- One stands under each motor of a small quadcopter, and closes the motor's pod and the hollow arm. Datum: rotor axis, z from the table, +x away from the body.
- Pod: lower edge at z 6.6, bore about 7.3 mm. It has three slots 1.85 mm wide, at +x and both sides, and a gap 4.1 mm wide toward −x.
- Arm: a channel 3.7 mm wide runs toward −x from z 13.6 up. In it a boss face at z 15.8, at x −8.0, 0.4 mm off centre toward +y, takes a 1.4 mm screw with a 2.7 mm head. Two ledges at x −4.2 also face down at z 15.8.
- Motor: 7 mm across, end cap at z 8.2. Two 0.5 mm leads leave it there and must reach the channel.
- Load: 5 N upward from the table, and landings.
- 800,000 a year.

The foot has three jobs: stand, plug the pod and house the leads. One ABS moulding without slides does them all.

A curved blade, 3.7 to 3.8 mm wide, sweeps from the pod's outer edge down to a sole at x −3.9 to −2.9. The sole lies almost straight under the two ledges. So the 5 N goes up a spine beside the can and into the arm, and not into the motor.

The spine is hollow, with side walls of 1.2 mm, or 1.0 mm where it enters the channel, and leads both wires from the end cap to the channel. At its top a strap 1 mm thick lies against the boss. One screw holds it, and its head ends just inside the channel.

The 6.94 mm plug stops 0.2 mm under the end cap, so it backs the motor without pressing on it. Three keys enter the pod's slots and stop the foot from turning.

The model, in build123d:

```python
"""Foot."""

import functools
import math
from build123d import *

ROTOR = 30  # x and y of each rotor from the quadcopter's middle
HINGE = 18.6  # x and y, from the same middle, of the hinge on which each arm folds; FOOT_SCREW and STRAP_END count from this hinge
REACH = (ROTOR - HINGE) * math.sqrt(2)
WALL = 1.0
STOUT = 1.2
DRAFT, RIB_DRAFT = 1.0, 0.5
PLAY = 0.1
BEAM_TOP = 21.2
BEAM_BOTTOM = 13.6
CHANNEL_W = 3.7
POD_D = 9.2
POD_BOTTOM = 6.6
RING_TOP = 26.1
SLOT_W = 1.7
FOOT_SCREW = (8.1, 0.4)
FOOT_W, FOOT_HEEL, FOOT_TOE, SOLE_R = 4.0, -5.2, 3.9, 1.3
FOOT_CURVE = [(-2.9, 0), (-0.4, 1.2), (2.0, 3.8), (FOOT_TOE, POD_BOTTOM)]
STRAP_Z, STRAP_END, CAP_PLAY = 14.8, 5.9, 0.2
MOTOR_D = 7
MOTOR_L = 15.7
MOTOR_CAP = 1.0
MOTOR_FACE = RING_TOP - STOUT
MOTOR_SEAT = MOTOR_FACE - MOTOR_L - MOTOR_CAP
CLEAR_D = 1.6
UP = (Align.CENTER, Align.CENTER, Align.MIN)


def lean(height, angle=DRAFT):
    return height * math.tan(math.radians(angle))


def level(z):
    return Plane.XY.offset(z)


def prism(plan, bottom, top, taper=0.0):
    """A plan drawn on z = 0, carried from one height to another and narrowing on its way."""
    with BuildPart() as block:
        with BuildSketch(level(bottom)):
            add(plan)
        extrude(amount=abs(top - bottom), dir=(0, 0, 1 if top > bottom else -1), taper=taper)
    return block.part


def pod_r(z):
    return POD_D / 2 - lean(abs(BEAM_BOTTOM - z), RIB_DRAFT)


def bar_plan(x0, x1, width):
    with BuildSketch() as plan:
        with Locations((x0, 0)):
            Rectangle(x1 - x0, width, align=(Align.MIN, Align.CENTER))
    return plan.sketch


SPINE_FACE = -MOTOR_D / 2 + 0.05


def foot_side():
    top = STRAP_Z + WALL
    with BuildSketch(Plane.XZ) as side:
        with BuildLine():
            curve = Spline(*FOOT_CURVE, tangents=((1, 0), (0.55, 0.84)))
            heel = FilletPolyline(curve @ 0, (FOOT_HEEL, 0), (FOOT_HEEL - lean(top, RIB_DRAFT), top), radius=SOLE_R)
            Polyline(heel @ 1, (SPINE_FACE - lean(top - POD_BOTTOM, RIB_DRAFT), top), (SPINE_FACE, POD_BOTTOM), curve @ 1)
        make_face()
    return side.sketch


@functools.cache
def foot_hollow():
    with BuildPart() as hollow:
        with BuildSketch(Plane.XZ):
            with BuildLine():
                curve = Spline((-3.2, WALL), (-1.05, 2.0), (1.2, 4.45), (2.3, POD_BOTTOM - 0.5), tangents=((1, 0), (0.55, 0.84)))
                Polyline(curve @ 1, (2.45, BEAM_TOP), (FOOT_HEEL + WALL - 0.05 - lean(BEAM_TOP, RIB_DRAFT), BEAM_TOP), (FOOT_HEEL + WALL - 0.05, 1.6), (FOOT_HEEL + 1.5, WALL), curve @ 0)
            make_face()
        extrude(amount=FOOT_W, both=True)
        add(prism(bar_plan(-8, 8, FOOT_W - 2 * STOUT), BEAM_TOP, 0, RIB_DRAFT), mode=Mode.INTERSECT)
    return hollow.part


@functools.cache
def make_foot():
    """Closes the pod and the beam from below, and backs the motor's end cap. The rotor's axis is its origin."""
    neck = CHANNEL_W - 0.12
    with BuildPart() as foot:
        extrude(foot_side(), amount=FOOT_W, both=True)
        add(prism(bar_plan(-8, 8, FOOT_W), STRAP_Z + WALL, -1, RIB_DRAFT), mode=Mode.INTERSECT)
        sides = foot.faces().sort_by(Axis.Y)
        fillet([e for f in (sides[0], sides[-1]) for e in f.edges() if e.bounding_box().min.Z < POD_BOTTOM - 1], 0.4)
        with Locations((0, 0, BEAM_BOTTOM - 2 * PLAY)), GridLocations(0, neck + FOOT_W, 1, 2):  # the neck enters the beam's channel
            Box(4 * POD_D, FOOT_W, FOOT_W, align=UP, mode=Mode.SUBTRACT)
        with BuildSketch(level(POD_BOTTOM)):  # plug, with a key in each of the pod's slots
            Circle(MOTOR_D / 2 - 0.03)
        extrude(amount=MOTOR_SEAT - CAP_PLAY - POD_BOTTOM)
        with BuildSketch(level(POD_BOTTOM)):
            with PolarLocations(0, 3, -90, 270):
                add(bar_plan(2, pod_r(POD_BOTTOM) - 0.15, SLOT_W))
        extrude(amount=0.75)
        with BuildSketch(level(STRAP_Z)):  # strap in the beam's channel
            add(bar_plan(STRAP_END - REACH, FOOT_HEEL + 0.5, neck))
            with Locations((FOOT_SCREW[0] - REACH, FOOT_SCREW[1])):
                Circle(CLEAR_D / 2, mode=Mode.SUBTRACT)
        extrude(amount=WALL)
        add(foot_hollow(), mode=Mode.SUBTRACT)
    return foot.part


result = make_foot()
```
